This plate hangs under a plasma etch chamber's lid and spreads gas evenly round a 200 mm wafer's outer half, 100 mm below the lid. Datum: lid face, centre line, gas port at 0°.

- Lid: 280 mm across, cooled, O-ring on 230 mm. Threads: eight 1/4 inch on 260 mm from 0°, four No. 10 on 123 mm from 45°.
- Vented screws from below, the rim ones at 5 Nm: washers up to 11.9 mm wide, up to 4.15 mm high with head. Snap-in caps over them, 14.8 × 2.5 mm, catch 0.3 mm a side.
- Central feed piece: 67 mm body; 4 mm side port 2.5 mm down; 81 × 3 mm flange, sealing upward 6 to 8 mm down, O-ring 72.7 to 78 mm.

Flow: 50 to 300 sccm, outlets within 10 %. Chlorine and fluorocarbon plasma, 1,200 W, 90 °C. Earthed to the lid's bare threads. Limits: 12 mm deep, 1.5 kg. All passages scrubbable. 300 a year.

Scrubbable passages mean open ones, so I cut them into the top face and let the lid close them. The plate is aluminium 6061-T6, turned and milled from wrought plate, lapped on the lid face and hard anodised. It is bare under the rim washers for earthing.

Thickness is 10 mm: a flange seat 7 mm below the lid plus the 3 mm flange. A slot 4 mm wide with a round floor meets the port and feeds a groove 15 mm wide and 7 mm deep. The groove's 103 mm² is 6.2 times the area of sixteen coated 1.15 mm orifices, but in laminar flow at these low pressures area alone does not feed the far ones. Drag along the half ring is 32 orifice flows × 36 mm / 300 mm⁴, or 3.8 mm⁻³. That is 0.145 of the drag of a 1.55 mm orifice, and the farthest would pass about 13 % less than the one at the slot, which misses the 10 %. So the orifices are drilled 1.2 mm, 1.15 coated: each then has a drag of 82 mm⁻³, the half ring adds 0.047 of that, and the difference is about 5 %. The 10 % still needs a flow test.

Screw heads sink into 13.5 mm recesses, 7 mm deep. Under the 2.5 mm caps that leaves 0.35 mm over the heads. The cap seats widen inward to 15.7 mm to hold the rings. Large edges have 1 mm radii, because hard oxide cracks on sharp ones. Mass is 1.34 kg.

CAD program (build123d, mm):

```python
"""Gas distribution plate. The plasma face lies on z = 0, the grooved lid face on z = THICK, the slot along +x."""

from math import radians, tan
from build123d import *

PLATE_D = 280
THICK = 10
BORE_D = 68
EDGE_R = 1  # rim, bore, seat, groove and slot: hard oxide cracks on sharp edges
BREAK = 0.3  # chamfer on the screw holes and their recesses
SEAT_D = 84  # face-seal seat for the feed piece's flange and its O-ring AS568-150, 72.7 x 2.6
SEAT_DEPTH = 3
GROOVE_CIRCLE = 183.5  # middle of the gas manifold, where the orifices lie
GROOVE_W = 15
GROOVE_DEPTH = 7
GROOVE_R = 2
SLOT_W = 4
SLOT_DEPTH = 4.5  # to the bottom of its round floor
ORIFICES = 16
ORIFICE_D = 1.2  # straight through, 1.15 once coated; wider ones starve the far side of the groove
ORIFICE_BREAK = 0.15  # chamfer at both ends
RIM_HOLES = 8
RIM_CIRCLE = 260
RIM_HOLE_D = 7.1  # ASME B18.2.8 normal clearance for 1/4 inch screws
INNER_HOLES = 4
INNER_CIRCLE = 123
INNER_HOLE_D = 5.6  # ASME B18.2.8 normal clearance for No. 10 screws
INNER_START = 45  # the slot lies midway between two inner holes
HEAD_D = 13.5  # recess for an ASME B18.3 button or low head on a NAS620 washer
HEAD_DEPTH = 7
HEAD_R = 0.5
CAP_D = 15  # seat for the chamber's snap-in ceramic cap, which keeps the plasma off the head
CAP_DEPTH = 2.5
CAP_TAPER = 8  # the seat widens inward and so holds the cap's split ring
CAP_ROOT_D = CAP_D + 2 * CAP_DEPTH * tan(radians(CAP_TAPER))
ORIFICE_PLACES = PolarLocations(GROOVE_CIRCLE / 2, ORIFICES).locations
RIM_PLACES = PolarLocations(RIM_CIRCLE / 2, RIM_HOLES).locations
INNER_PLACES = PolarLocations(INNER_CIRCLE / 2, INNER_HOLES, INNER_START).locations

floor = Plane.XY.offset(THICK - GROOVE_DEPTH)
lid_face = Plane.XY.offset(THICK)
plasma_face = Plane.XY.rotated((180, 0, 0))
with BuildPart() as plate:
    # Disc with its bore, seal seat and ring groove
    with BuildSketch(Plane.YZ) as section:
        with Locations((BORE_D / 2, 0)):
            Rectangle((PLATE_D - BORE_D) / 2, THICK, align=Align.MIN)
        Rectangle(SEAT_D, 2 * SEAT_DEPTH, mode=Mode.SUBTRACT)
        fillet(section.vertices().filter_by_position(Axis.Y, 0, SEAT_DEPTH), EDGE_R)
        with Locations((GROOVE_CIRCLE / 2, THICK)):
            RectangleRounded(GROOVE_W, 2 * GROOVE_DEPTH, GROOVE_R, mode=Mode.SUBTRACT)
    revolve(axis=Axis.Z)

    # Feed slot from the bore to the groove; its mouths and all edges of the lid face are rounded
    with BuildSketch(Plane.YZ), Locations((0, THICK)):
        SlotOverall(2 * SLOT_DEPTH, SLOT_W, rotation=90)
    extrude(amount=GROOVE_CIRCLE / 2, mode=Mode.SUBTRACT)
    mouths = plate.edges(Select.LAST).filter_by(Axis.Z)
    fillet(mouths + plate.edges().group_by(Axis.Z)[-1], EDGE_R)

    # Undercut seats for the caps, and behind them the recesses for the screw heads
    with Locations(RIM_PLACES + INNER_PLACES):
        Cone(CAP_D / 2, CAP_ROOT_D / 2, CAP_DEPTH, align=None, mode=Mode.SUBTRACT)
    chamfer(plate.edges(Select.LAST).group_by(Axis.Z)[0], BREAK)
    with Locations(plasma_face.offset(-CAP_DEPTH)), Locations(RIM_PLACES + INNER_PLACES):
        CounterSinkHole(HEAD_D / 2, HEAD_D / 2 + BREAK, HEAD_DEPTH - CAP_DEPTH, 90)
    fillet(plate.edges(Select.LAST).filter_by(GeomType.CIRCLE).group_by(Axis.Z)[-1], HEAD_R)

    # Screw holes, chamfered at both ends
    with Locations(lid_face, plasma_face.offset(-HEAD_DEPTH)):
        with Locations(RIM_PLACES):
            CounterSinkHole(RIM_HOLE_D / 2, RIM_HOLE_D / 2 + BREAK, THICK, 90)
        with Locations(INNER_PLACES):
            CounterSinkHole(INNER_HOLE_D / 2, INNER_HOLE_D / 2 + BREAK, THICK, 90)

    # Orifices, chamfered at both ends
    with Locations(floor, plasma_face), Locations(ORIFICE_PLACES):
        CounterSinkHole(ORIFICE_D / 2, ORIFICE_D / 2 + ORIFICE_BREAK, THICK, 90)

result = plate.part
```
